- The fixed axle of an idler gear in a robot's base. It is put in from above after the gear lies in its room.
- Heights count from the top of the boss under the gear.
- Below: a hole of 16 mm, 6 mm deep, in the boss, with an M10 thread beneath it.
- Above: a bore of 32 mm through the deck, from 29 to 46 mm. Nothing may stand above the deck.
- Two bearings of 20 mm bore with a spacer between them fill 0 to 20 mm. Their inner rings, 23.8 mm across, are to be clamped onto the boss.
- The gear may lie a little off the axis when the pin enters.
- Load: 2,240 N sideways at 10 mm height, at peak.
- Grease below the deck must not reach the dry side above.
- One per robot, 800 robots a year.

Supporting the axle at both ends keeps it stiff: a 15.98 mm foot in the boss and a 31.96 mm head in the deck. With supports at about -3 and 37 mm, the bending moment is 2,240 x 13 x 27 / 40 = 19.7 N m. On the 19.98 mm journal with its 11 mm bore that is 28 MPa, so plain C45 is ample.

A cone between foot and journal draws the gear onto its axis as the pin goes down. A 23.8 mm collar starts at 20 mm and presses only on the inner ring. The foot ends 0.5 mm short of its hole's floor, so the clamp goes through the bearings.

The M10 screw runs through the pin, and its head sinks into an 18 mm counterbore. An O-ring groove in the head keeps the grease down. Everything is round about one axis, so it is turned.

The part in build123d (millimetres):

```python
"""Idler pin."""

from typing import NamedTuple
from build123d import *

FIT = 0.02


class Gear(NamedTuple):
    module: float
    teeth: int
    width: float
    backlash: float = 0.04  # comes off each tooth

    @property
    def r(self):
        return self.module * self.teeth / 2

    @property
    def tip(self):
        return self.r + self.module


IDLER = Gear(2, 59, 20)
GLAND_W = 2.7
GLAND_H = 1.5


def lathe(profile, at=Location()):
    """The solid that a profile of (radius, z) sweeps about Z."""
    return Solid.revolve(Face(Wire.make_polygon([(r, 0, z) for r, z in profile])), 360, Axis.Z).moved(at)


def hoop(bore, d, z0, z1, at=Location()):
    return lathe([(bore / 2, z0), (d / 2, z0), (d / 2, z1), (bore / 2, z1)], at)


def cut(*solids):
    add(list(solids), mode=Mode.SUBTRACT)


def turned(outside, inside=()):
    """Revolves a profile about Z into the part being built. Both lists are (radius, z), from the low end up."""
    inside = list(inside) or [(0, outside[0][1]), (0, outside[-1][1])]
    with BuildSketch(Plane.XZ) as half:
        Polygon(*outside, *inside[::-1], align=None)
    revolve(half.sketch, Axis.Z)


def stepped(z, *steps, lead=0.5):
    """A profile from z up through steps (diameter, top), with a lead-in at both ends; lead is negative in a bore."""
    points = []
    for d, top in steps:
        points += [(d / 2, z), (d / 2, top)]
        z = top
    (r0, z0), (r1, z1), c = points[0], points[-1], abs(lead)
    return [*([(r0 - lead, z0), (r0, z0 + c)] if r0 else points[:1]), *points[1:-1], *([(r1, z1 - c), (r1 - lead, z1)] if r1 else points[-1:])]


def bored(z, *steps):
    return stepped(z, *steps, lead=-0.5)


def grooved(d, z):
    """The groove for an O-ring of that bore, from z up."""
    cut(hoop(d, d + 4 * GLAND_H, z, z + GLAND_W))


IDLER_FOOT = (16, 6)
IDLER_PIN_SHAPE = ([*stepped(-5.5, (IDLER_FOOT[0] - FIT, 0), lead=1)[:2], (IDLER_FOOT[0] / 2 - FIT / 2, 0.2), (10 - FIT / 2, 2.2),  # the cone draws the idler onto its axis
                    *stepped(0, (20 - FIT, IDLER.width), (23.8, 27), (32 - 2 * FIT, 46))[2:]], bored(-5.5, (11, 35), (18, 46)))
PIN_GROOVE_D, PIN_GROOVE_Z = 29, 36  # for the O-ring in its head

with BuildPart() as pin:
    turned(*IDLER_PIN_SHAPE)
    grooved(PIN_GROOVE_D, PIN_GROOVE_Z)

result = pin.part
```
